Design the end fitting that joins a throttle cable's conduit to its adjuster.

The conduit has a 5 mm PVC jacket over a 4 mm close-wound steel coil with a nylon liner of 1.9 mm bore. The last 8 mm of jacket is stripped, and the coil's end is ground square.

The adjuster has a pocket 6.7 mm in diameter and 16 mm deep. Its flat floor has a 4 mm hole in the middle. The fitting must turn freely in there while the adjuster is screwed in or out, and may stand up to 2 mm out of the mouth.

A 1.2 mm wire runs through the centre and must not rub on the fitting. Its pull presses the conduit towards the pocket's floor, normally with 60 N and at worst 300 N. Fitting and conduit must stay together when a hand pulls them apart with 150 N. Wet and muddy; 20,000 a year.

Thrust goes through a shoulder and the hand pull through crimps, so the metal must be ductile: mild steel, drilled and parted from 6.5 mm bar, then zinc plated. In the 6.7 mm pocket that leaves 0.2 mm to turn in.

The bore is stepped like the conduit: 5.2 mm for 7 mm of jacket, then 4.2 mm for the 8 mm of bare coil. The coil bears on the drill-point floor. That floor is about 1.4 mm thick under the coil's edge, so 300 N shears it at 300 / (π × 4 × 1.4) = 17 MPa.

One crimp ring closes to 4.7 mm on the jacket and another to 3.9 mm on the coil, each with a 4 mm land. Their hold against 150 N needs a pull test.

The exit hole is 2.5 mm. The liner ends only 1.5 mm from the outer face, so it keeps the wire clear of the steel. The whole is 16.5 mm long and stands 0.5 mm out of the pocket.

The model, in CadQuery:

```python
"""Ferrule."""

from math import radians, sqrt, tan
import cadquery as cq

JACKET_D = 5
COIL_D = 4
SEAT_DEPTH, STRIPPED, SEAT_PLAY, POINT_ANGLE = 15, 8, 0.2, 118
SKIRT_BORE, SKIRT_L, SEAT_BORE = JACKET_D + SEAT_PLAY, SEAT_DEPTH - STRIPPED, COIL_D + SEAT_PLAY
CRIMP_W, CRIMP_LAND = 5.5, 4  # one ring is crimped into the jacket, and one into the turns of the bare coil
JACKET_CRIMP, COIL_CRIMP = 4.7, 3.9  # the bores that they close to
FERRULE_D = 6.5
FERRULE_FLOOR = 1.5
FERRULE_HOLE = 2.5
FERRULE_EDGE = 0.3
FERRULE_L = SEAT_DEPTH + FERRULE_FLOOR


def turned(*profile):
    return cq.Workplane("XZ").polyline(profile).close().revolve(360, (0, 0, 0), (0, 1, 0))


def seat():
    """The room for the conduit's end, from a fitting's mouth inward; its cones lead the coil in and centre it."""
    skirt, bore, slope = SKIRT_BORE / 2, SEAT_BORE / 2, tan(radians(POINT_ANGLE / 2))
    return turned((0, 0), (skirt, 0), (skirt, SKIRT_L), (bore, SKIRT_L + (skirt - bore) / slope),
                  (bore, SEAT_DEPTH), (0, SEAT_DEPTH + bore / slope))


def crimps(outside=None):
    """The two rings of metal that a crimp pushes into a seat, or the grooves that they leave in the fitting's outside."""
    rings = []
    for z, bore, closed in (SKIRT_L / 2, SKIRT_BORE, JACKET_CRIMP), (SKIRT_L + STRIPPED / 2, SEAT_BORE, COIL_CRIMP):
        r = (outside or bore) / 2
        root = sqrt(r**2 - (bore**2 - closed**2) / 4)
        rings.append(turned((r, z - CRIMP_W / 2), (r, z + CRIMP_W / 2), (root, z + CRIMP_LAND / 2), (root, z - CRIMP_LAND / 2)))
    return rings


crimped = True

ferrule = (
    cq.Workplane("XY")
    .circle(FERRULE_D / 2)
    .extrude(FERRULE_L)
    .faces(">Z").edges().chamfer(FERRULE_EDGE)
    .cut(seat())
    .faces(">Z").workplane(origin=(0, 0, FERRULE_L)).hole(FERRULE_HOLE)
)
if crimped:
    for groove in crimps(FERRULE_D):
        ferrule = ferrule.cut(groove)
    for ring in crimps():
        ferrule = ferrule.union(ring)

result = ferrule
```
